The pump of a laboratory dispenser faces the user with a flat aluminium plate. It needs a warning sign there, which should also hide two screws.

- From the rotor's axis, y to the right and z up, the flat face runs from y -33 to 44 and from z -17 to 20; below z -3 it goes on to y 54.5. Its upper corners are rounded to 9 mm.
- The screws are countersunk and flush, with heads 9 mm across, at y 22 and 32, z -5. Both must be covered completely.
- The sign must not reach over the plate's edge, where hands hook a cassette in and out many times a day.
- It is splashed with reagent and wiped with 70% ethanol, at 10 to 40 °C.
- It carries no load.
- One goes on each machine, and we build 1,000 machines a year.

Wiping is what wears a sign like this, so I choose PET film, which bears ethanol, and bond it to the plate. It is 0.3 mm thick, so a cloth finds little edge to catch. A laser cuts the outline, which needs no tool at 1,000 a year.

A blank film would hide the screws but warn nobody. So it carries the warning triangle for crushed hands, ISO 7010-W024, 25 mm high, because of the turning rotor behind the plate. The triangle stands upright in the middle of the sign, with 2 mm left above and below it. The film is clear and printed on its back, in mirror image, between film and adhesive, where the cloth does not reach the ink. The triangle is printed first, then an opaque white over the whole back, because the screws would show through a clear film.

The sign measures 53 x 29 mm and runs from y -12 to 41 and from z -13.5 to 15.5. It reaches at least 4 mm past the screw heads on every side, so there is a closed border of bonded film round them and liquid does not creep into their sockets.

Toward the plate's edges it stays back by 3 mm on the right, 3.5 mm below and 4.5 mm above. Hands and cassette then pass without touching it. The corners are rounded to 3 mm, because a sharp corner is the first to lift.

CAD program (CadQuery, mm):

```python
"""Label. The warning sign, which also covers two screws.

The origin lies on the rotor's axis, at the plate's face; x points up, y to the left and z to the user.
"""

import cadquery as cq

LABEL_T = 0.3


def slab(x, y, z, r):
    """A block between the given limits, with upright corners of radius r."""
    return (
        cq.Workplane("XY", origin=(sum(x) / 2, sum(y) / 2, z[0]))
        .rect(x[1] - x[0], y[1] - y[0])
        .extrude(z[1] - z[0])
        .edges("|Z")
        .fillet(r)
    )


# Clear film, printed in mirror image on its back at z 0: in the middle the triangle
# ISO 7010-W024, 25 high, its tip toward x, then opaque white all over
label = slab((-13.5, 15.5), (-41, 12), (0, LABEL_T), 3)

result = label
```
